- Ties the two side rails of a floor-cleaning robot together above its drive motors, and holds the squeegee's pivot, the pump and the water valve.
- Datum: x aft from the drive axle, y right from the centreline, z = 0 at the plate's underside.
- Rails: inner faces at y = ±236.
- Pivot sleeve: upright, 36 mm across, at (−110, 0). A snagged squeegee pushes it with up to 960 N; separate braces below take the tilting.
- Pump, M4: x 20 and 60, y 37 and 113. Valve, M4: (−39, −70) and (9, −70).
- Two brake cables drop through at (−48, ±36.5), each in a grommet for a 10 mm hole.
- Crosswise bulkheads stand below, at x −64 to −60 and 71 to 75.
- Motors reach to 4 mm below the underside. The lifted brush deck comes up to x = −142.
- Wet surroundings. 200 a year.

Everything here lies in one plane, so a flat 4 mm plate of S235, laser cut and welded in, does the job. It is powder coated with the frame against the wet.

The plate is 150 mm deep and 472 long, from rail to rail, and covers both bulkheads so that they can be welded under it. The pivot lies 35 mm ahead of that strip. A tapered nose reaches out to it, with 30 mm radii where it joins. The nose must stop short of the lifted deck: it ends at x = −136, 6 mm away, which leaves 7.8 mm of steel ahead of the sleeve's hole. That hole is 36.4 mm, so the sleeve slides in before welding.

Pump and valve screw into M4 threads in the plate itself, because the motors below leave little room to hold nuts. Two 44 mm holes lie at y = ±165.

The model, in build123d:

```python
"""Cross plate."""

from build123d import *

SIDES = (-1, 1)  # the two signs, for places to either side of a centre
PLATE = 4
TAP = 4
RAIL_Y = 240
LEAD_D = 10
BRAKE_AT = (-48, 36.5)
CROSS_HALF = 75
SWING_X = -110
PUMP_AT = (-15, 75)
VALVE_AT = (-15, -70)


def corners(w, h, centre=(0, 0)):
    return [(centre[0] + a * w / 2, centre[1] + b * h / 2) for a in SIDES for b in SIDES]


CUT = Mode.SUBTRACT


def outline(points, plane=Plane.XY):
    """A polygon; a third number rounds that corner."""
    with BuildSketch(plane) as sketch:
        Polygon(*[p[:2] for p in points], align=None)
        for x, y, r in (p for p in points if len(p) > 2):
            fillet(sketch.vertices().sort_by_distance((x, y, 0))[0], r)
    return sketch.sketch


def rod(d, z0, z1, spots=((0, 0),), plane=Plane.XY, mode=Mode.ADD):
    with Locations(plane.offset((z0 + z1) / 2)):
        with Locations(*spots):
            Cylinder(d / 2, abs(z1 - z0), mode=mode)


def holes(d, z0, z1, spots=((0, 0),), plane=Plane.XY):
    rod(d, z0, z1, spots, plane, CUT)


PUMP_SCREWS = corners(40, 76, (PUMP_AT[0] + 55, PUMP_AT[1]))
VALVE_SCREWS = [(VALVE_AT[0] + s * 24, VALVE_AT[1]) for s in SIDES]
BRAKE_SPOTS = [(BRAKE_AT[0], s * BRAKE_AT[1]) for s in SIDES]

x, y = CROSS_HALF, RAIL_Y - PLATE
with BuildPart() as plate:
    extrude(outline([(x, -y), (x, y), (-x, y), (-x, x, 30), (SWING_X - 26, 28, 18), (SWING_X - 26, -28, 18), (-x, -x, 30), (-x, -y)]), PLATE)
    holes(36.4, 0, PLATE, [(SWING_X, 0)])
    holes(TAP, 0, PLATE, PUMP_SCREWS + VALVE_SCREWS)
    holes(44, 0, PLATE, [(0, -165), (0, 165)])
    holes(LEAD_D, 0, PLATE, BRAKE_SPOTS)

result = plate.part
```
